This is the visible top half of a toy quadcopter's body. It closes the arms, holds the gearboxes down and carries guards and canopy. Heights are from the floor, x and y from the craft's middle, nose +y, mm.

The lower shell has a flat rim at z 24 and sends up 1.7 x 5 screws, heads seated at z 22.9, at (±22.7, 30.1), (±48.6, 51.8), (±22.7, -20.3), (±48.6, -47.1), (0, 54.5), (0, -34) and (±89.8, ±90.5). Round all but the last four it has collars, 3.8 inside and up to z 24.9, and its own tabs rise to z 25.2 just inside this piece's wall. Rotor shafts, 2.8 over their corners, pass up at (±80, ±80), facing outboard at 47° from x. Round each turns a wheel of radius 10.5, top z 28.6, with a hub 4.2 across up to z 30.5. The gearbox's carrier also holds a motor 12 inboard of each shaft, in a socket 10.3 across; the motor's own shaft ends at z 30, and its warm air must get out above it. Three gearbox spokes, top z 25.4, need holding at radius 11.7, at 0, 100 and 260° from outboard. Guards sit at z 33 on two 2.2 pegs, 1 inboard and 4.75 either side, and a 1.4 screw 5.4 outboard. The canopy, 26.6 x 82, stands at z 35.5, screwed from inside at (0, 29) and (0, -25). An aerial rises at (3.6, 16). A nose lens is glued in from below: two windows 3.2 wide, their round ends centred on (±15.6, 51) and (±12.9, 57.8), and a bridge between them from z 25 to 25.9. Moulds have no slides.

Everyone sees this piece, so it is ABS from a polished cavity, 0.9 mm thick and parted flat at z 24, with the core forming every hole.

Over each gearbox stands a drum 25.6 mm across with its top at z 30.5, then a neck up to z 33 for the guard. The shaft hole is 3.8 mm, which leaves 0.5 mm round the shaft's corners and keeps out coarse dust. Ribs from the drum's roof end at z 25.36, so they nip the gearbox spokes by 0.04 mm when the screws pull the shells together.

The canopy drops into a well with 0.15 mm of play all round at its foot. The well's walls are 3.2 mm deep and, if upright, would drag on the polished steel. So both their faces lean outward by 1° toward the top, which moves the upper edge by 0.06 mm. A hatch in the well's floor, 21 x 48 mm, lets the aerial through and saves plastic; an 8 mm bar across it takes the sprue. Screw bosses are 3.6 mm, and the four ears outboard of the drums 5.2 mm, with 1.35 mm pilots, cored deeper than the screws reach to lessen sink marks on the glossy top. Their walls are still about 1.3 mm in the bosses and up to 1.9 mm in the ears, against a skin of 0.9 mm, so sinks can show there; the first shots must be judged for them. Tabs reach 1.2 mm down inside the lower rim.

CAD program (CadQuery, mm):

```python
"""Upper shell."""

import math
import cadquery as cq

ROTOR = 80  # each shaft from the middle, along x and y
POD_HEADING = 47  # pods and guards, from the x axis
SEAM = 24  # where the shells meet
WALL = 0.9
DRAFT = 1  # degrees
ROTORS = {"front right": (1, 1), "front left": (-1, 1), "rear left": (-1, -1), "rear right": (1, -1)}
HULL_PLAN = [(0, 0), (0.3, 0.012), (0.59, 0.055), (0.78, 0.14), (0.9, 0.29), (0.96, 0.48), (1, 0.69), (0.965, 0.82), (0.885, 0.92), (0.795, 0.97), (0.62, 0.992), (0.32, 0.999), (0, 1)]
RIM = (SEAM, 21.4, -44.5, 62.5)
DECK_TOP, BELLY_BOTTOM = 38.7, 13.5
DECK = [RIM, (27, 21.3, -44.2, 61.2), (30, 21.1, -43.6, 57.6), (33, 20.8, -42.6, 52), (35.6, 20.3, -41.3, 45.5), (37.6, 19.4, -39.6, 38.8), (DECK_TOP, 17.8, -37, 32)]
CANOPY_PLAN = [(0, 0), (0.35, 0.012), (0.68, 0.055), (0.89, 0.14), (0.98, 0.3), (1, 0.5), (0.99, 0.7), (0.93, 0.85), (0.75, 0.945), (0.4, 0.99), (0, 1)]
CANOPY_FOOT = 35.5
CANOPY = [(CANOPY_FOOT, 12.6, -38.8, 42.5), (38.5, 12.5, -37, 39), (41.7, 12.1, -33.2, 33.5), (44.7, 11.3, -27.3, 27), (47, 10.1, -20, 21.5), (48.5, 8.4, -11.5, 17.6), (49.2, 6.4, -3, 15.3)]
CANOPY_SCREWS = [(0, 29), (0, -25)]
HATCH = (21, 48, 2, 8)  # opening under the canopy: width, length, middle y, width of its cross bar
CANOPY_GATE = (12.05, 10)  # under its rim
COWL, COWL_RISE = [(16, 35.5), (20.5, 43.5), (46, 36.2)], 0.8  # the step round the canopy's front: (y, z) seen from the side
BONNET_LIP = (11, 2, 45, 36.3)  # in front of the canopy: length, width, y, top z
ARM_ROOTS = {1: (19, 27), -1: (19, -16.5)}
ARM = [(-0.16, 10.4, 35.8, 15, 0), (0, 8.9, 34, 16.2, 0), (0.16, 7.7, 32.5, 17.4, 0.1), (0.32, 6.9, 31.3, 18.3, 0.6), (0.48, 6.5, 30.5, 18.9, 0.8), (0.64, 6.4, 30, 19.2, 0.7), (0.8, 6.7, 29.7, 19.4, 0.4), (0.96, 8, 29.5, 19.5, 0), (1.1, 10.2, 29.3, 19.6, 0)]
ARM_FULLNESS = {1: 2.2, -1: 2.8}  # of the upper and the lower section; 2 is an ellipse
ARM_BLEND = 4  # radius between arm and hull
ARM_SCREWS = (0.07, 0.56)
TAIL_SCREW = (0, -34)
TAB_DEPTH, TAB_RISE, TAB_PLAY = 1.4, 1.2, 0.1
ARM_TABS = {1: (ARM[3], ARM[5]), -1: (ARM[2], ARM[4], ARM[6])}  # the rows at which they stand, in the upper and the lower shell
HULL_TABS = {1: (-42.5, 6), -1: (-37, 12, 47.5)}  # y
SLIT_FROM, SLIT_TO, SLIT_WIDTH = (15.6, 51), (12.9, 57.8), 3
NOSE_SCREW = (0, 54.5)
BRIDGE_Z = 25
MODULE = 0.3
PINION_TEETH = 11
GEAR_TEETH = 69
CENTRES = MODULE * (PINION_TEETH + GEAR_TEETH) / 2
DRUM_R = 12.8
DRUM_TOP = 30.5
LOBE_R, LOBE_TOP, LOBE_VENTS = 7, 31.4, [(-2.1, 4.4), (0, 6.4), (2.1, 4.4)]  # vents: (y, length)
NECK_R, NECK_TOP = 7.2, 33
EAR_X = 14.4
EAR_R = 2.6
EAR_TOP = 29.3
SPOKE_ANGLES = (0, 100, 260)  # the carrier's seats; those at the sides stand out of the drum as ribs
DRUM_RIB_D, DRUM_RIB_RISE, DRUM_RIB_ENDS = 2.6, 0.5, {1: 28.8, -1: 22}
SPOKE_R, SPOKE_WIDTH, SPOKE_HEIGHT, SPOKE_NIP = 11.7, 1.2, 2.8, 0.04
GLUE_GAP = 0.2
SHAFT_HOLE = 3.8  # in the upper shell
GUARD_SCREW_X = 5.4
PEGS, PEG_D = [(-1, 4.75), (-1, -4.75)], 2.2
SHELL_PILOT = 1.35
SMALL_PILOT = 1.1
SMALL_CLEAR = 1.6
BOSS_D = 3.6
ARM_CORES, HULL_CORES = (32.2, 29.2), (30.5, 32.2)  # the z up to which the bosses are cored, against sink marks


def spot(x, y=0, angle=0):
    """A place on the ground plane, turned about z."""
    return cq.Location((x, y, 0), (0, 0, 1), angle)


def heading(sx, sy, angle):
    return math.degrees(math.atan2(sy * math.sin(math.radians(angle)), sx * math.cos(math.radians(angle))))


def pod_place(sx, sy):
    return spot(sx * ROTOR, sy * ROTOR, heading(sx, sy, POD_HEADING))


def arm_line(sx, sy):
    """The arm's root, and the way from there to the motor's axis."""
    root = cq.Vector(sx * ARM_ROOTS[sy][0], ARM_ROOTS[sy][1], 0)
    return root, cq.Vector((pod_place(sx, sy) * spot(-CENTRES)).toTuple()[0]) - root


def arm_place(sx, sy, share):
    root, way = arm_line(sx, sy)
    p = root + way * share
    return spot(p.x, p.y, math.degrees(math.atan2(way.y, way.x)))


def on_arms(*shares):
    return [arm_place(sx, sy, share) for sx, sy in ROTORS.values() for share in shares]


PODS = [pod_place(*corner) for corner in ROTORS.values()]
BOSSES = [*on_arms(*ARM_SCREWS), spot(*NOSE_SCREW), spot(*TAIL_SCREW)]
EARS = [pod * spot(EAR_X) for pod in PODS]


def level(z):
    return cq.Workplane("XY", origin=(0, 0, z))


def post(d, tip, root, draft=DRAFT):
    """A drafted boss or core pin on the z axis, d across at its tip."""
    wide = d / 2 + abs(root - tip) * math.tan(math.radians(draft))
    plane = cq.Plane((0, 0, tip), (1, 0, 0), (0, 0, root - tip))
    return cq.Solid.makeCone(d / 2, wide, abs(root - tip)).moved(cq.Location(plane))


def pilot(d, tip, mouth, draft=0.6):
    """The core pin of a screw boss that opens downward, d across in the middle of the screw's thread."""
    return post(d - 2 * (tip - mouth - 2) * math.tan(math.radians(draft)), tip, mouth - 1, draft)


def rib(length, width, tip, root, draft=DRAFT):
    """A drafted rib or core blade, length x width at its tip."""
    grow = 2 * abs(root - tip) * math.tan(math.radians(draft))
    return level(tip).rect(length, width).workplane(offset=root - tip).rect(length + grow, width + grow).loft(ruled=True).val()


def slot(length, width, tip, root, draft=DRAFT):
    """The same with round ends."""
    grow = 2 * abs(root - tip) * math.tan(math.radians(draft))
    return level(tip).slot2D(length, width).workplane(offset=root - tip).slot2D(length + grow, width + grow).loft(ruled=True).val()


def puck(r, top, edge, draft=2, base=SEAM):
    """A drum that stands on the seam and ends at top, above or below it, with a rounded edge."""
    drum = post(2 * (r - abs(top - base) * math.tan(math.radians(draft))), top, base, draft)
    return cq.Workplane(obj=drum).faces(">Z" if top > base else "<Z").edges().fillet(edge).val()


def at(places, shape):
    return cq.Workplane("XY").newObject([shape.moved(place) for place in places])


def ring_of(plan, z, half, tail, nose):
    right = [cq.Vector(across * half, tail + along * (nose - tail), z) for across, along in plan]
    return right + [cq.Vector(-p.x, p.y, z) for p in right[-2:0:-1]]


def closed_curve(points, spacing=None):
    spacing = spacing or points
    steps = [0.0]
    for a, b in zip(spacing, spacing[1:] + spacing[:1]):
        steps.append(steps[-1] + math.sqrt((b - a).Length))
    return cq.Wire.assembleEdges([cq.Edge.makeSpline(points, periodic=True, parameters=steps)])


def hull(plan, levels, wall=0):
    """A smooth body through level outlines, from its open rim to its flat crown; with a wall, the room inside it."""
    rings = [ring_of(plan, *row) for row in levels]
    side, last, curves = math.copysign(1, levels[-1][0] - levels[0][0]), len(rings) - 1, []
    for k, ring in enumerate(rings):
        rises = [b - a for a, b in zip(rings[max(k - 1, 0)], rings[min(k + 1, last)])]
        normals = [(ring[(j + 1) % len(ring)] - ring[j - 1]).cross(rise * side).normalized() for j, rise in enumerate(rises)]
        drop = wall * (0 if k == 0 else 1 if k == last else sum(abs(n.z) for n in normals) / len(ring))
        points = [p - cq.Vector(n.x, n.y, 0) * ((wall - drop * abs(n.z)) / (1 - n.z**2)) - cq.Vector(0, 0, side * drop) for p, n in zip(ring, normals)]
        curves.append(closed_curve(points, rings[0]))
    return cq.Solid.makeLoft(curves)


def canopy_outline(grow, low, high):
    """The canopy's foot with its cowl, as a prism that widens upward by the draft."""
    foot, half, tail, nose = CANOPY[0]
    lean = math.tan(math.radians(DRAFT))

    def drafted(more):
        rows = [(z, more + (z - foot) * lean) for z in (low, high)]
        return hull(CANOPY_PLAN, [(z, half + out, tail - out, nose + out) for z, out in rows])

    step = cq.Plane((0, COWL[0][0] - grow, foot), (1, 0, 0), (0, 1, lean))  # the cowl's step leans too
    front = cq.Workplane(step).rect(200, 200).extrude(200)
    return cq.Workplane(obj=drafted(grow + COWL_RISE)).intersect(front).union(drafted(grow))


def arm(sy, side, wall=0):
    """The upper (side 1) or lower half of an arm along x; with a wall, the room inside it."""
    length, power, base = arm_line(1, sy)[1].Length, 2 / ARM_FULLNESS[side], SEAM - side * 0.5
    sections = []
    for share, half, top, bottom, flute in ARM:
        high, points = abs((top if side > 0 else bottom) - base), []
        for angle in (0, 11, 26, 45, 66, 90, 114, 135, 154, 169, 180) if side > 0 else (0, 11, 30, 57, 90, 123, 150, 169, 180):
            c, s = math.cos(math.radians(angle)), abs(math.sin(math.radians(angle))) ** power * (0 < angle < 180)
            inset = wall + flute * (angle in (45, 135))
            points.append(cq.Vector(share * length, (half - inset - 0.04 * high * s) * math.copysign(abs(c) ** power, c), base + side * (high - inset) * s))
        ways = [cq.Vector(0, -0.04, way * side) * (high * math.sin(math.radians(11)) ** power) for way in (1, -1)]
        curve = cq.Edge.makeSpline(points, tangents=ways, parameters=[float(k) for k in range(len(points))], scale=False)
        sections.append(cq.Wire.assembleEdges([curve, cq.Edge.makeLine(points[-1], points[0])]))
    return cq.Workplane(obj=cq.Solid.makeLoft(sections)).intersect(level(SEAM).rect(400, 400).extrude(side * 100)).val()


def arms(side, wall=0):
    return cq.Workplane("XY").newObject([arm(sy, side, wall).moved(arm_place(sx, sy, 0)) for sx, sy in ROTORS.values()])


def cross(body, side, wall=0):
    """A half of the hull with its four arms blended in; with a wall, the room inside it."""

    def joins_arm(e):
        if e.Length() <= 20 or e.IsClosed():
            return False
        middle = e.positionAt(0.5)
        return abs(middle.z - SEAM) > 1 and 10 < abs(middle.x) < 30

    return cq.Workplane(obj=body).union(arms(side, wall)).edges().filter(joins_arm).fillet(ARM_BLEND + wall)


def at_spokes(r, angles=SPOKE_ANGLES):
    return [spot(0, 0, angle) * spot(r) for angle in angles]


def drum_ribs(side):
    shape = puck(DRUM_RIB_D / 2, DRUM_RIB_ENDS[side], 0.25)
    return at(at_spokes(DRUM_R + DRUM_RIB_RISE - DRUM_RIB_D / 2, SPOKE_ANGLES[1:]), shape)


def tab_places(side):
    """Spots on the inner edge of a shell's rim, with x pointing out through the wall."""
    places = [place * spot(0, 0, turn) * spot(row[1] - WALL) for row in ARM_TABS[side] for place in on_arms(row[0]) for turn in (90, -90)]
    rim = closed_curve(ring_of(HULL_PLAN, *RIM)).Edges()[0]
    for y in HULL_TABS[side]:
        along = min((k / 1000 for k in range(500)), key=lambda t: abs(rim.positionAt(t).y - y))
        p, way = rim.positionAt(along), rim.tangentAt(along)
        places += [spot(sx * p.x, p.y, math.degrees(math.atan2(-way.x, sx * way.y))) * spot(-WALL) for sx in (1, -1)]
    return places


def tab_roots(side):
    root = rib(TAB_DEPTH + 0.5, WALL, SEAM, DECK_TOP if side > 0 else BELLY_BOTTOM, 0.6)
    return at(tab_places(side), root.moved(spot(0.25 - TAB_DEPTH / 2)))


def tab_tips(side):
    """They lean away from the other shell's wall, which leads it in."""
    inner, outer = TAB_DEPTH - 0.05, TAB_PLAY + 0.45  # at the tip
    tip = (
        level(SEAM)
        .moveTo(-(TAB_DEPTH + TAB_PLAY) / 2, 0)
        .rect(TAB_DEPTH - TAB_PLAY, WALL)
        .workplane(offset=-side * TAB_RISE, origin=(0, 0, SEAM))
        .moveTo(-(inner + outer) / 2, 0)
        .rect(inner - outer, WALL - 0.1)
        .loft(ruled=True)
    )
    return at(tab_places(side), tip.val())


def slits(grow, low, high):
    """The prisms of both nose lamps."""
    (ax, ay), (bx, by) = SLIT_FROM, SLIT_TO
    shape = slot(math.hypot(bx - ax, by - ay) + SLIT_WIDTH + grow, SLIT_WIDTH + grow, high, low, 0.6)
    return at([spot(sx * (ax + bx) / 2, (ay + by) / 2, math.degrees(math.atan2(by - ay, sx * (bx - ax)))) for sx in (1, -1)], shape)


def upper_skin():
    pod = (
        cq.Workplane(obj=puck(DRUM_R, DRUM_TOP, 1.6))
        .union(puck(LOBE_R, LOBE_TOP, 2.2).moved(spot(-CENTRES)))
        .union(puck(NECK_R + 0.3, NECK_TOP, 0.4))
        .union(puck(EAR_R, EAR_TOP, 1.2).moved(spot(EAR_X)))
        .union(drum_ribs(1))
    )
    return (
        cross(hull(HULL_PLAN, DECK), 1)
        .union(at(PODS, pod.val()))
        .union(slot(*BONNET_LIP[:2], BONNET_LIP[3], CANOPY_FOOT - 1, 10).moved(spot(0, BONNET_LIP[2])))
        .cut(canopy_outline(0.15, CANOPY_FOOT, DECK_TOP + 1))  # the well of the canopy
        .union(post(3.4, DECK_TOP, CANOPY_FOOT - 0.1, 3).moved(spot(0, HATCH[2])))  # stub of the sprue
    )


def upper_room():
    """The inside, less its bosses and ribs"""
    pod = (
        cq.Workplane(obj=puck(DRUM_R - WALL, DRUM_TOP - WALL, 0.6))
        .union(puck(LOBE_R - WALL, LOBE_TOP - WALL, 1.2).moved(spot(-CENTRES)))
        .union(puck(NECK_R + 0.3 - WALL, NECK_TOP - WALL, 0.3))
        .cut(post(3.1, DRUM_TOP - WALL - 0.2, NECK_TOP).moved(spot(GUARD_SCREW_X)))
    )
    clamp = rib(1.4, SPOKE_WIDTH, SEAM + SPOKE_HEIGHT / 2 - SPOKE_NIP, DRUM_TOP, 0.6)
    return (
        cross(hull(HULL_PLAN, DECK, WALL), 1, WALL)
        .union(at(PODS, pod.val()))
        .cut(at([place * seat for place in PODS for seat in at_spokes(SPOKE_R)], clamp))  # press the carrier into its seats
        .cut(canopy_outline(0.15 + WALL, CANOPY_FOOT - WALL, DECK_TOP))
        .cut(rib(2 * CANOPY[0][1], HATCH[3] - 2, CANOPY_FOOT - 1.6, CANOPY_FOOT, 10).moved(spot(0, HATCH[2])))  # leads the melt from the sprue
        .cut(at(BOSSES, post(BOSS_D, SEAM, DECK_TOP)))
        .cut(rib(BOSS_D + 2, 0.7, BRIDGE_Z + WALL, DECK_TOP, 0.6).moved(spot(*NOSE_SCREW)))  # the nose lens's stop
        .cut(at(on_arms(ARM_TABS[1][1][0]), rib(0.8, 16, SEAM + 3, DECK_TOP)))
        .cut(tab_roots(1))
    )


def upper_pins():
    """Holes and windows, as the core's pins form them."""
    shaft_hole = cq.Workplane(obj=post(SHAFT_HOLE, NECK_TOP + 1, NECK_TOP - WALL - 0.2)).union(
        post(SHAFT_HOLE, NECK_TOP - WALL + 0.4, NECK_TOP - WALL - 0.2, 45)
    )
    pod = [shaft_hole.val(), post(SMALL_PILOT, NECK_TOP + 1, SEAM + 4, 0.1).moved(spot(GUARD_SCREW_X))]
    pod += [slot(length, 1, LOBE_TOP + 0.5, LOBE_TOP - 1.6).moved(spot(-CENTRES - 0.4, y)) for y, length in LOBE_VENTS]
    pod += at([spot(*peg) for peg in PEGS], post(PEG_D + 0.1, NECK_TOP + 1, SEAM + 7, 0.1)).vals()
    hatch = (
        level(CANOPY_FOOT - 2)
        .moveTo(0, HATCH[2])
        .rect(*HATCH[:2])
        .extrude(3)
        .edges("|Z")
        .fillet(5)
        .cut(level(CANOPY_FOOT - 2).moveTo(0, HATCH[2]).rect(HATCH[0], HATCH[3]).extrude(3))
        .union(level(CANOPY_FOOT - 2).moveTo(CANOPY_GATE[0] - 1, CANOPY_GATE[1]).rect(3, 2.4).extrude(3))  # room for the canopy's gate mark
    )
    return cq.Workplane("XY").newObject([
        *[pin.moved(place) for place in PODS for pin in pod],
        *[pilot(SHELL_PILOT, top, SEAM).moved(place) for place, top in zip(BOSSES + EARS, [*ARM_CORES * 4, *HULL_CORES, *[EAR_TOP - WALL] * 4])],
        *at([spot(*screw) for screw in CANOPY_SCREWS], post(SMALL_CLEAR, CANOPY_FOOT + 1, CANOPY_FOOT - 2)).vals(),
        *hatch.solids().vals(),
        *slits(GLUE_GAP, BRIDGE_Z - 0.5, DECK_TOP).vals(),
    ])


result = upper_skin().cut(upper_room()).cut(upper_pins()).union(tab_tips(1))
```
